Please design the rear wall of a flail head, 60 a year. It closes the hammer chamber and is the face by which the head hangs.

Points are (u, v) from the rotor's axis, u rearward, v up; y is from the middle.
- Hammer tips sweep a radius of 180.
- The toolbar, 800 wide and 8 thick, lies on the wall's rear face, which leans at 36 degrees from upright through about (106, 307). Measured from there down the slope, the toolbar reaches from 18 to 345, and its six M12 bolts sit at 140 and 290, at y = 0 and ±200.
- End plates have inner faces at y = ±422, up to v = 231. Above them, cheeks end at y = ±410.
- A rubber flap hangs at u = 306 on M8 bolts at y = ±128 and ±384, at v = 0, -22, -44 or -66.
- Below v = -32, roller brackets stand at y = ±411. They reach that high at the lip when the roller is at the second of its four heights. The 102 mm roller's highest place is (290, -149).

The upper bolts each pull 0.8 kN. Stones strike the inside.

One folded sheet can be chamber wall, hitch face and flap carrier. I use 5 mm S235, laser-cut and bent twice on the press brake at 6 mm inside radius. It stays more than 80 mm outside the hammers' sweep.

The sloping field is 340 mm long, with six 13.5 mm holes for the toolbar. At its top the sheet folds back into a 70 mm hook over the toolbar. The hook stiffens that edge, and clears the toolbar by about 6 mm so that the bolts alone set the joint.

At the bottom a 36 degree bend makes an upright lip down to v = -80, about 20 mm above the roller. Sixteen 9 mm holes give the flap its four heights.

The width follows the neighbours: 844 mm between the end plates, 820 mm above them where the cheeks end, and 800 mm below v = -27 so that the lip passes between the roller brackets. The roller's second height sets that level: the brackets then reach v = -32 and would hit wide shoulders that went down to v = -35, 3 mm up and 1 mm deep. Ending at v = -27, the shoulders stay 3 mm clear of the brackets' round ends.

The model, in FreeCAD:

```python
"""Head back."""

import math

import FreeCAD as App
import Part
from FreeCAD import Vector

SIDES = (-1, 1)  # left, right; the right side repeats the left
CLEAR = {8: 9, 12: 13.5}  # clearance holes, ISO 273 medium
HEAD_Y = 422
HEIGHTS, BOLT_EDGE = 4, 14
BACK_TOP, BACK_LEAN, BACK_L, BACK_T, BACK_R, HOOK_L, HOOK_Y, LIP_SHOULDER = (104, 306), 36, 340, 5, 6, 70, 410, -27
HITCH_BOLTS = [(s, y) for s in (140, 290) for y in (-200, 0, 200)]
FLAP_W = 800
FLAP_BOLT_V = 0
FLAP_STEP = 22
FLAP_BOLT_Y = (-384, -128, 128, 384)


def way(degrees):
    return Vector(math.cos(math.radians(degrees)), 0, math.sin(math.radians(degrees)))


def rounded(points):
    """A face through the points (Vector, radius), with an arc at each corner that has a radius."""
    corners = []
    for k, (p, r) in enumerate(points):
        if not r:
            corners.append((p, None, p))
            continue
        a = (points[k - 1][0] - p).normalize()
        b = (points[(k + 1) % len(points)][0] - p).normalize()
        half = a.getAngle(b) / 2
        middle = p + (a + b).normalize() * (r / math.sin(half) - r)
        corners.append((p + a * (r / math.tan(half)), middle, p + b * (r / math.tan(half))))
    edges = []
    for k, (start, middle, end) in enumerate(corners):
        if middle is not None:
            edges.append(Part.Arc(start, middle, end).toShape())
        following = corners[(k + 1) % len(corners)][0]
        if (following - end).Length > 1e-6:
            edges.append(Part.LineSegment(end, following).toShape())
    return Part.Face(Part.Wire(edges))


def folded(spots, t, r):
    """The section of a sheet t thick about a line through the points in XZ, bent at the inside radius r."""
    sides = {1: [], -1: []}
    ways = [(b - a).normalize() for a, b in zip(spots, spots[1:])]
    for k, p in enumerate(spots):
        before, after = ways[max(k - 1, 0)], ways[min(k, len(ways) - 1)]
        left = Vector(-before.z - after.z, 0, before.x + after.x) * (1 / (1 + before.dot(after)))
        turn = before.x * after.z - before.z * after.x
        for side in sides:
            radius = 0 if abs(turn) < 1e-9 else r if turn * side > 0 else r + t
            sides[side].append((p + left * (side * t / 2), radius))
    return rounded(sides[1] + sides[-1][::-1])


def on_back(s, out=0):
    """The point at s down the head's sloping back, and out behind its middle."""
    return Vector(BACK_TOP[0], 0, BACK_TOP[1]) + way(BACK_LEAN - 90) * s + way(BACK_LEAN) * out


FLAP_ROWS = [FLAP_BOLT_V - k * FLAP_STEP for k in range(HEIGHTS)]
LIP_U = on_back(BACK_L).x

low = FLAP_ROWS[-1] - BOLT_EDGE
section = folded([on_back(0) + Vector(HOOK_L, 0, 0), on_back(0), on_back(BACK_L), Vector(LIP_U, 0, low)], BACK_T, BACK_R)
section.translate(Vector(0, -HEAD_Y, 0))
back = section.extrude(Vector(0, 2 * HEAD_Y, 0))

cuts = []
# the plane of the head's back: x runs down it, y across, z to the rear
back_plane = App.Placement(on_back(0), App.Rotation(Vector(0, 1, 0), 90 - BACK_LEAN))
for s in SIDES:  # the hook is narrower than the casing
    box = Part.makeBox(180, 40, 2 * HOOK_L, Vector(-90, s * (HOOK_Y + 20) - 20, -HOOK_L))
    cuts.append(box.transformed(back_plane.toMatrix()))
for s, y in HITCH_BOLTS:
    base = on_back(s, -BACK_T) + Vector(0, y, 0)
    cuts.append(Part.makeCylinder(CLEAR[12] / 2, 2 * BACK_T, base, way(BACK_LEAN)))

# the lip passes between the roller's brackets, with a row of holes for each cutting height
u = LIP_U - BACK_T
for s in SIDES:
    notch = rounded([
        (Vector(u, s * FLAP_W / 2, low), 0),
        (Vector(u, s * FLAP_W / 2, LIP_SHOULDER), BACK_T),
        (Vector(u, s * HEAD_Y, LIP_SHOULDER), 0),
        (Vector(u, s * HEAD_Y, low), 0),
    ])
    cuts.append(notch.extrude(Vector(2 * BACK_T, 0, 0)))
for y in FLAP_BOLT_Y:
    for v in FLAP_ROWS:
        cuts.append(Part.makeCylinder(CLEAR[8] / 2, 2 * BACK_T, Vector(u, y, v), Vector(1, 0, 0)))

result = back.cut(cuts)
Part.show(result)
```
